Two sealed lead batteries ride inside a mower's control box, side by side. Together they measure 196 mm across, 151 front to back and 95 high, and weigh 7.2 kg. They need a carrier on which they slide in from the front and which then stops them from shifting forward or back.

The datum is the middle of the pair, at deck level. The deck is flat, with one M6 nut 117 mm to each side. A hold-down strap, whose legs keep the batteries from moving sideways, shares those two bolts; its feet land on your piece between 102 and 128 mm out. The box's own feet begin 132 mm out on each side, and its front wall is 83 mm ahead. Foam pads between the batteries and the front stop, 24 mm tall and centred 17 mm up, are squeezed to 4 mm. A rubber pad, 192 × 147 mm and 3 mm thick, lies under the batteries.

Allow for 3 g shocks. Make 400 a year.

A flat floor with two upturned lips does the whole job, so it is one piece of 1.52 mm DC01, laser cut and folded twice.

The lips are 155 mm apart inside: 151 for the batteries and 4 for the squeezed foam, which takes up their tolerance. The rubber pad lifts the batteries clear of the folds, whose inside radius is 1.5 mm. The lips stand 30 mm high, enough to back the full height of the pads. A 3 g shock is 212 N, pressing 16 mm above the fold, and bends the lip to 212 × 16 / 99 = 34 MPa if the load spreads along it.

The floor is 256 mm wide. It carries the strap's feet to their ends and stays 4 mm inside the box's feet. The sides are open, because the strap's legs hold the batteries there. Two 6.6 mm holes, 117 mm out, let the strap's bolts fix the tray to the deck as well. The front lip ends 2 mm short of the wall.

CAD program (CadQuery, mm):

```python
"""Battery tray."""

import cadquery as cq

SIDES = (-1, 1)
SKIN_T = 1.52
CLEAR = {3: 3.4, 4: 4.5, 5: 5.5, 6: 6.6, 8: 9, 10: 11}  # clearance holes, by thread
BATTERY = (98, 151, 95)
FOAM_GAP = 4
TRAY_W = 256
TRAY_LIP = 30
STRAP_BOLT_X = 117


t = SKIN_T
rear = BATTERY[1] / 2 + t / 2
front = -rear - FOAM_GAP
middle = (front + rear) / 2

inside = (
    cq.Workplane("XY", origin=(0, middle, t))
    .rect(TRAY_W, rear - front - t)
    .extrude(TRAY_LIP - t)
    .edges("|X and <Z")
    .fillet(t)
)
strap_holes = (
    cq.Workplane("XY")
    .pushPoints([(s * STRAP_BOLT_X, 0) for s in SIDES])
    .circle(CLEAR[6] / 2)
    .extrude(t)
)
tray = (
    cq.Workplane("XY", origin=(0, middle, 0))
    .rect(TRAY_W, rear - front + t)
    .extrude(TRAY_LIP)
    .edges("|X and <Z")
    .fillet(2 * t)
    .cut(inside)
    .cut(strap_holes)
)

result = tray
```
